- Closes the left end of a drone's wing and shapes the flow there. It is the outermost point, so it meets door frames and grass first.
- Datum: the leading edge of the wing's end section, whose chord is 348 mm.
- The wing is two skins, 0.8 mm thick, glued to the tip. They are bare inside for the last 15 mm, up to their foam lining, but for a thin tape over the seam at the leading edge, which laps 12 mm onto each skin.
- A separate trailing piece is glued on 245 mm behind the datum and carries the surfaces on.
- Room: 80 mm outboard, the limit of the span, and 60 mm upward.
- Air load about 40 N at 3.8 g; knocks in handling; sun and rain.
- 40 a year.

A tip that sweeps back and turns up is curved above and below, and forty a year don't repay a mould. It is printed in PA12 powder, which is tough enough for knocks, and painted against the sun.

Over its 80 mm the leading edge sweeps back by 148 mm and rises 44, while the section thins to about a quarter. A spigot enters the wing by 15 mm, from 36 to 230 mm behind the leading edge. It sits 1.0 mm under the wing's surface: the 0.8 skin and glue.

The inside is hollow from the spigot to 53 mm outboard, with 2.6 mm walls, or 1.6 in the spigot. These are measured upright: where the underside turns up, at the hollow's outer end, its wall is only about 1.8 mm square to the surface. The hollow is open at the wing end, so loose powder falls out. The nose and the outer edge, which take the knocks, stay solid.

CAD program (FreeCAD, mm):

```python
"""Left wing tip. x runs aft, y to the right and z up; the leading edge of the wing's end section, the datum, lies at (1314, -3295, 0)."""

import math
import FreeCAD as App
import Part
from FreeCAD import Vector

BOND = 0.15
RIM_BEVEL = 0.02
SKIN = 0.8
EDGE = 1.8
EDGE_RAMP = 3.3
JOINT_Y = 1190
TIP_Y = 3295
HALF_SPAN = 3375
WING_ROWS = [(JOINT_Y, 1205, 1748), (TIP_Y, 1314, 1662)]  # y, leading edge, trailing edge
UPPER = (0.095, 0.26, 0.62, 0.195)
LOWER = (0.034, 0.14, 0.4, 0.045)
TIP_ROWS = [  # y, leading edge aft by, trailing edge aft by, rise of each, thickness
    (TIP_Y, 0, 0, 0, 0, 1), (3305, 2, 1, 1, 0, 0.98), (3320, 9, 6, 5, 2, 0.86), (3340, 26, 16, 15, 6, 0.64), (3360, 64, 30, 31, 12, 0.4), (HALF_SPAN, 148, 42, 44, 17, 0.24)]
TIP_LEAD, TIP_CHORD = WING_ROWS[1][1], WING_ROWS[1][2] - WING_ROWS[1][1]
TIP_WALL, TIP_SPIGOT = 2.6, (36, 230)
TIP_SEAM_X = TIP_LEAD + 245  # the tip is printed in two lengths
SPIGOT = 15
FIT = 0.1


def faired(rows, x):
    """The row at x, on a curve through the rows that never overshoots them."""
    rates = [[(q - p) / (b[0] - a[0]) for p, q in zip(a, b)] for a, b in zip(rows, rows[1:])]
    slopes = [rates[0], *([2 * p * q / (p + q) if p * q > 0 else 0 for p, q in zip(a, b)] for a, b in zip(rates, rates[1:])), rates[-1]]
    k = sum(r[0] <= x for r in rows[1:-1])
    h = rows[k + 1][0] - rows[k][0]
    t = (x - rows[k][0]) / h
    return [(1 + 2 * t) * (1 - t) ** 2 * a + t * (1 - t) ** 2 * h * p + t * t * (3 - 2 * t) * b + t * t * (t - 1) * h * q for a, b, p, q in zip(rows[k], rows[k + 1], slopes[k], slopes[k + 1])][1:]


def steps(a, b, count):
    return [a + (b - a) * k / count for k in range(count + 1)]


def bezier(poles, t):
    return tuple((1 - t) ** 3 * a + 3 * t * (1 - t) ** 2 * b + 3 * t * t * (1 - t) * c + t ** 3 * d for a, b, c, d in zip(*poles))


def foil_poles(foil, chord, scale):
    nose, knee, flat, slope = foil
    return [(0, BOND), (0.1 * nose * chord, nose * scale), (knee * chord, EDGE + slope * (1 - knee) * scale), (flat * chord, EDGE + slope * (1 - flat) * scale)]


def foil_line(foil, lead, trail, side):
    """One face of an aerofoil, from the trailing edge to the nose."""
    poles = foil_poles(foil, trail - lead, trail - lead)
    curve = [(lead + u, side * v) for u, v in (bezier(poles, t) for t in steps(1, 0, 14))]
    return [[(trail + EDGE_RAMP, side * BOND), (trail, side * EDGE)], [(trail, side * EDGE), curve[0]], curve]


def foil_z(foil, chord, u, scale):
    poles, low, high = foil_poles(foil, chord, scale), 0, 1
    if u >= poles[3][0]:
        return EDGE + (poles[3][1] - EDGE) * (chord - u) / (chord - poles[3][0])
    for _ in range(40):
        t = (low + high) / 2
        low, high = (t, high) if bezier(poles, t)[0] < u else (low, t)
    return bezier(poles, t)[1]


def edges_at(y):
    """Leading and trailing edge."""
    a, b = WING_ROWS
    return [p + (q - p) * (y - a[0]) / (b[0] - a[0]) for p, q in zip(a[1:], b[1:])]


def wing_line(side):
    return lambda y: foil_line(UPPER if side > 0 else LOWER, *edges_at(y), side)


def inset(line, x, side, depth):
    """The runs of line(x), moved inward by depth square to the surface."""
    runs = line(x)
    points, ahead, behind = ([r[0][0]] + [p for run in r for p in run[1:]] for r in (runs, line(x + 0.05), line(x - 0.05)))
    normals = [(side * (a[1] - b[1]) / math.dist(a, b), side * (b[0] - a[0]) / math.dist(a, b)) for a, b in zip(points, points[1:])]
    moved = []
    for k, p in enumerate(points):
        a, b = normals[max(k - 1, 0)], normals[min(k, len(normals) - 1)]
        size = math.hypot(a[0] + b[0], a[1] + b[1])
        n = ((a[0] + b[0]) / size, (a[1] + b[1]) / size)
        slope = sum((f - g) * m for f, g, m in zip(ahead[k], behind[k], n)) / 0.1
        d = depth * math.hypot(1, slope) * (2 / size if size < 1.9 else 1)
        moved.append((p[0] + d / n[0], p[1] + side * depth * RIM_BEVEL) if k in (0, len(points) - 1) else (p[0] + d * n[0], p[1] + d * n[1]))
    starts = [sum(len(r) - 1 for r in runs[:k]) for k in range(len(runs))]
    return [moved[s:s + len(r)] for s, r in zip(starts, runs)]


def closed(runs, y):
    """A closed wire through the runs, at y: splines, with straight lines where they are short or don't meet."""
    edges = []
    for run, following in zip(runs, runs[1:] + runs[:1]):
        points = [Vector(u, y, v) for u, v in run]
        if len(run) == 2:
            edges.append(Part.LineSegment(*points).toShape())
        else:
            curve = Part.BSplineCurve()
            curve.interpolate(Points=points, Parameters=[float(k) for k in range(len(run))])
            edges.append(curve.toShape())
        if math.dist(run[-1], following[0]) > 1e-6:
            edges.append(Part.LineSegment(points[-1], Vector(following[0][0], y, following[0][1])).toShape())
    return Part.Wire(edges)


def lofted(section, stations, hand):
    return Part.makeLoft([closed(section(y), hand * y) for y in stations], True, False, False, 8)


def between(shape, low, high, hand):
    """The part of the shape from x = low to x = high."""
    return shape.common(Part.makeBox(high - low, 200, 200, Vector(low, hand * TIP_Y - 100, -100)))


def foil_face(lines, y, depth, end, at):
    """An aerofoil's section, depth under its surface, cut square at end and drawn at y = at."""
    upper, lower = (inset(lines(side), y, side, depth) for side in (1, -1))
    cut = [[(end, run[1][1] + (run[0][1] - run[1][1]) * (end - run[1][0]) / (run[0][0] - run[1][0])), run[1]] for run in (upper[1], lower[1])]
    return Part.Face(closed([cut[0], upper[2], lower[2][::-1], cut[1][::-1]], at))


def tip_face(y, u, side):
    """The point, x and height, on the tip's upper or lower face, the fraction u of the chord behind its leading edge."""
    back, rake, lead_rise, trail_rise, thick = faired(TIP_ROWS, max(y, TIP_Y))
    chord = TIP_CHORD + rake - back
    return TIP_LEAD + back + u * chord, side * foil_z(UPPER if side > 0 else LOWER, chord, u * chord, TIP_CHORD * thick) + lead_rise + (trail_rise - lead_rise) * u


def tip_section(y):
    return [[tip_face(y, (k / 18) ** 2, (k > 0) - (k < 0)) for k in range(18, -19, -1)]]


def tip_room(y):
    return [[(x, z - side * TIP_WALL) for x, z in (tip_face(y, u, side) for u in steps(0.11, 0.6, 10)[::-side])] for side in (1, -1)]


def tip_body(hand):
    return lofted(tip_section, steps(TIP_Y, HALF_SPAN, 30), hand)


hand = -1

spigot = foil_face(wing_line, TIP_Y, SKIN + 2 * FIT, TIP_LEAD + TIP_SPIGOT[1], hand * (TIP_Y - SPIGOT))
spigot = spigot.extrude(Vector(0, hand * (SPIGOT + 2), 0))
spigot = between(spigot, TIP_LEAD + TIP_SPIGOT[0], TIP_SEAM_X, hand)

tip = between(tip_body(hand), TIP_LEAD - 10, TIP_SEAM_X, hand)
tip = tip.fuse(spigot)
tip = tip.cut(lofted(tip_room, steps(TIP_Y - SPIGOT - 1, TIP_ROWS[-3][0] + 8, 21), hand))

result = tip
Part.show(result)
```
